A toy's gearbox rocks two legs, one on each side, through a crank at either end of its output shaft. One design must serve both ends, with the two pins half a turn apart; 200,000 a year.

Distances run outward from the gearbox's middle, along the shaft:
- Shaft: 3 mm steel with one flat along its whole length, 1 mm from its axis, ending at 10.5; knurled from 5.8 to 8.5.
- Case: a 10.4 mm bore from 6.8 to 10.4. The crank goes in from inside.
- Leg lever: from 12.3 to 15.5, with a slot 5.2 mm wide, 16 mm from the hip. The leg must swing 9 degrees each way.
- Right end: a gear with six sloping face teeth, between radii 3.4 and 5, from 4.9 to 5.6. It drives the crank and slips when the legs are held, at 110 mN·m at most.
- Left end: a spring 6.4 mm across rests on the crank at 5.6.

A forced leg puts 219 N sideways on the crank where the lever sits.

It runs in a plastic bore, slides in a slot and slips on its teeth, so it is moulded in acetal, which has low friction and wears well.

The swing sets the throw: 16 x sin 9° = 2.5 mm. The pin is 5 mm thick and reaches 5 mm from the axis, just inside the 10.2 mm drum, so the whole crank passes through the case bore from inside. A flange of 11.6 mm stops it there.

With 219 N at 2 mm from the drum's face, the pin sees 438/12 = 36 MPa; acetal yields at about 65. A 1.9 mm core keeps its wall even and costs little strength.

The D-shaped bore is blind and 4.9 mm deep. Its flat sets the angle before the knurls bite. Six teeth, 0.7 mm high, face inward. On the right they take the drive; on the left their 6.8 mm inner circle centres the spring.

The part in CadQuery (millimetres):

```python
"""Crank. A drum that runs in the case, with the crank pin on its face and clutch teeth on its back: the right crank's are driven, the left one's seat the spring."""

import math
import cadquery as cq

LEG_X = 21.5
CRANK_R = 2.5
LEVER_X = (-9.2, -6)


def polar(centre, radius, angle):
    return centre[0] + radius * math.cos(math.radians(angle)), centre[1] + radius * math.sin(math.radians(angle))


OUTPUT_D = 3
OUTPUT_FLAT = 1
OUTPUT_END = 10.5
DRUM_D = 10.2
DRUM_X = (5.6, 6.55, 11.9)
CRANK_PIN_D = 5
CLUTCH_TEETH = 6
CLUTCH_R = (3.4, 5)
CLUTCH_H = 0.7
CLUTCH_RAMP = 16


def turned(profile, origin):
    """The profile (radius, height) revolved about the upright axis through origin."""
    return cq.Workplane("XZ", origin=origin).polyline(profile).close().revolve(360, (0, 0, 0), (0, 1, 0))


def clutch_teeth(root, tip, turn):
    """Face teeth whose helical ramps ride over each other when a leg is held."""
    half, (inner, outer) = 90 / CLUTCH_TEETH - 0.3, CLUTCH_R
    levels = [(root + (tip - root) * t, half + CLUTCH_RAMP * (0.5 - t)) for t in (0, 1)]
    sections = [
        cq.Wire.makePolygon(
            [cq.Vector(*polar((0, 0), r, s * angle), z) for r, s in ((inner, -1), (outer, -1), (outer, 0), (outer, 1), (inner, 1), (inner, 0))],
            close=True,
        )
        for z, angle in levels
    ]
    tooth = cq.Workplane(obj=cq.Solid.makeLoft(sections, True))
    return [tooth.rotate((0, 0, 0), (0, 0, 1), turn + 360 * k / CLUTCH_TEETH) for k in range(CLUTCH_TEETH)]


z0, z1, z2 = DRUM_X
r, end, press = CRANK_PIN_D / 2, LEG_X + LEVER_X[1] + 0.1, 0.02

crank = turned([(0, z0), (DRUM_D / 2 + 0.7, z0), (DRUM_D / 2 + 0.7, z1), (DRUM_D / 2, z1), (DRUM_D / 2 - 0.05, z2), (0, z2)], (0, 0, 0))
for tooth in clutch_teeth(z0, z0 - CLUTCH_H, 0):
    crank = crank.union(tooth)
crank = crank.union(turned([(0, z2), (r, z2), (r - 0.04, end - 0.5), (r - 0.5, end), (0, end)], (CRANK_R, 0, 0)))

# D-shaped bore with its lead-in; the shaft bottoms in it
bore = (
    cq.Workplane("XY", origin=(0, 0, z0))
    .circle(OUTPUT_D / 2 - press)
    .extrude(OUTPUT_END - z0)
    .intersect(cq.Workplane("XY").box(4, 2 + OUTPUT_FLAT - press, z2, centered=False).translate((-2, -2, 0)))
)
lead_in = turned([(0, z0), ((OUTPUT_D + 0.7) / 2, z0), ((OUTPUT_D - 0.3) / 2, z0 + 0.5), (0, z0 + 0.5)], (0, 0, 0))
crank = crank.cut(bore).cut(lead_in)
crank = crank.cut(turned([(0, z2 + 0.2), (1.9 / 2, z2 + 0.2), (2 / 2, end), (0, end)], (CRANK_R, 0, 0)))

result = crank
```
